A 14 mm rubber-sheathed cable hangs in a loop beside a trolley and must slide freely while the trolley's table rises and falls by 45 mm. A guide is needed to keep the loop in place. It mounts on the outer face of an upright 4 mm steel plate that has one M4 thread. From that thread, the cable's centre passes 29.6 mm toward the rear, 30 mm lower and 10.5 mm out from the face, beyond the plate's edge. There the cable climbs at a slant: for each 0.75 up it goes 0.40 to the rear and 0.54 inward. Only the cable's own weight and drag act on it. Room air; 150 a year.

The cable crosses the plate at a compound slant, so the eye must be tilted both ways to its mounting face. That is awkward to mill or mould and costs nothing extra in printing, and 150 a year would not pay for a mould. Printed PA12 is tough. Dry rubber drags on it, as on most plastics, but only the light cable's weight presses the two together.

The eye has an 18 mm bore, 2 mm clear all round the cable, so the loop can change its angle a little as the table moves. Its axis follows the cable, which eases the sheath over the bore's edges but does not keep it off them when the angle changes. Sharp edges would scrape the sheath, so both ends of the bore are rounded to 1 mm. A plain bore would also cut through the arm and leave an edge there of about 33 degrees. Above the ring the arm is therefore cut back to a cone, which starts 12 mm from the bore's axis and widens upward. The cable can lean about 22 degrees in the eye and still clears the arm. This leaves 3 to 7 mm of the arm's width beside the ring, which the light cable hardly strains. The wall is 2.5 mm and the ring 9 mm long.

A straight arm, 12 mm wide and 8 mm thick, lies flat on the plate and carries the eye past its edge. One M4 screw through a 4.5 mm hole is enough for so light a load.

CAD program (FreeCAD, mm):

```python
"""Cable ring. The cable slides through it as the table rises.

The origin is the eye's centre, not the M4 thread. x runs inward across the trolley,
y to its front and z up. The steel plate, here called the stay, stands 9.7 degrees off y.
"""

from math import radians, sin

import FreeCAD as App
import Part
from FreeCAD import Vector

Z = Vector(0, 0, 1)
CLEAR = {3: 3.4, 4: 4.5, 5: 5.5, 6: 6.6, 8: 9}
BAY = 315  # half the trolley's inner width
UPRIGHT_T = 6
INNER = BAY - UPRIGHT_T
RING, RING_WAY, RING_BORE, RING_T = Vector(-276, 18, 612), Vector(0.6, -0.3, 0.75), 18, 8
SIDE_T = 3
TUBE_D = 25
LEG_LEAN = 8
LEG_L = 335
CUP_FLATS = 32
FOOT_X = BAY + SIDE_T + CUP_FLATS / 2
HANDLE_X = FOOT_X - LEG_L * sin(radians(LEG_LEAN))
CONE_L = 13
STAY_T = 4
STAY_BENDS = (-2, 274)
STAY_X = HANDLE_X - TUBE_D / 2 - CONE_L
STAY_CRANK = [Vector(x - STAY_T / 2, y, 0) for x, y in zip((STAY_X, INNER), STAY_BENDS)]
RING_AT = (52, 642)


def stay_plane(side):
    """The middle of a stay's slanting part: x runs forward from its first bend, y up."""
    a, b = [Vector(side * p.x, p.y, 0) for p in STAY_CRANK]
    return App.Placement(a, App.Rotation(b - a, Z, (b - a).cross(Z), "XYZ"))


stay = stay_plane(-1)
RING_OUT = stay.Rotation.multVec(Vector(0, 0, -1))
RING_PIN = stay.multVec(Vector(RING_AT[0], RING_AT[1], 0)) + RING_OUT * (STAY_T / 2)

foot = RING_PIN - RING
eye = RING_OUT * foot.dot(RING_OUT)  # the ring's centre, square onto the foot's plane

# Slot from the foot to the eye
r = 12 / 2
along = (eye - foot).normalize() * r
across = RING_OUT.cross(along)
slot = Part.Wire([
    Part.LineSegment(foot - across, eye - across).toShape(),
    Part.Arc(eye - across, eye + along, eye + across).toShape(),
    Part.LineSegment(eye + across, foot + across).toShape(),
    Part.Arc(foot + across, foot - along, foot - across).toShape(),
])
arm = Part.Face(slot).extrude(RING_OUT * RING_T)

way = Vector(RING_WAY).normalize()
ring = Part.makeCylinder(RING_BORE / 2 + 2.5, 11, way * (-11 / 2), way)  # the cones below trim it to 9
bore = Part.makeCylinder(RING_BORE / 2, 60, way * (-60 / 2), way)
for end in (way, way * -1):  # beyond the ring a cone clears the arm from the leaning cable
    bore = bore.fuse(Part.makeCone(12, 27, 30, end * (9 / 2), end))
mouths = [e for e in bore.Edges if hasattr(e.Curve, "Radius") and abs(e.Curve.Radius - RING_BORE / 2) < 0.01]
bore = bore.makeFillet(1, mouths)  # it rounds the ring's edges, over which the sheath slides
hole = Part.makeCylinder(CLEAR[4] / 2, RING_T, foot, RING_OUT)

result = arm.fuse(ring).removeSplitter().cut(bore).cut(hole).removeSplitter()
Part.show(result)
```
